The fixed bearing of a servo motor must be clamped in its aluminium shield from the rear. Sizes run rearward from the bearing's rear face.

- Bearing: outer ring 40 mm across, with a land 2.5 mm wide; its shields must not be touched. In front, the outer ring rests on the brake's spigot.
- Shield: M42 x 1 thread from 1.5 to 9.
- A resolver sits across the opening at 9.
- A 28 mm lock nut and its 32 mm tab washer turn inside the clamping part.
- Thrust: up to 350 N rearward.
- Fitted with a tube spanner from the rear, with the shaft in place. 20,000 a year.

Only a ring fits here, because the shaft's nut turns in the middle. Its 35 mm bore leaves 1.5 mm round the tab washer and matches the bearing's land, so the ring presses on the outer ring and not on the shield. Inside the bearing's 0.3 mm chamfer the contact area is π/4 × (39.4² - 35²) = 257 mm², and 350 N makes 1.4 MPa on it.

At 7 mm high it engages about 5 mm of the M42 x 1 thread and ends 2 mm short of the resolver. Four slots, 3 mm wide and 2 deep, take the tube spanner over the shaft.

A threaded ring is lathe work, so I turn it from tube in free-cutting 11SMnPb30, which saves boring out a bar. It is slotted, tumbled and blackened. Nothing else would keep it from working loose, so its thread then gets a locking patch to DIN 267-27. Chamfers of 0.7 mm lead the fine thread in.

The model, in build123d:

```python
"""Bearing retainer. A threaded ring with four slots for a tube spanner: it clamps the fixed bearing's outer ring against the brake's spigot."""

from build123d import *

RETAINER_M = 42
RETAINER_BORE = 35
RETAINER_H = 7
RETAINER_CHAMFER = 0.7
RETAINER_SLOT = (3, 2)
HANGING = (Align.CENTER, Align.CENTER, Align.MAX)


def ring(bore, d, length, edge=0):
    with BuildPart() as part:
        with BuildSketch():
            Circle(d / 2)
            Circle(bore / 2, mode=Mode.SUBTRACT)
        extrude(amount=length)
        if edge:
            chamfer(part.edges().filter_by(GeomType.CIRCLE).group_by(SortBy.RADIUS)[-1], edge)
    return part.part


with BuildPart() as retainer:
    add(ring(RETAINER_BORE, RETAINER_M, RETAINER_H, RETAINER_CHAMFER))
    with Locations((0, 0, RETAINER_H)), PolarLocations(0, 2, angular_range=180):
        Box(2 * RETAINER_M, *RETAINER_SLOT, align=HANGING, mode=Mode.SUBTRACT)

result = retainer.part
```
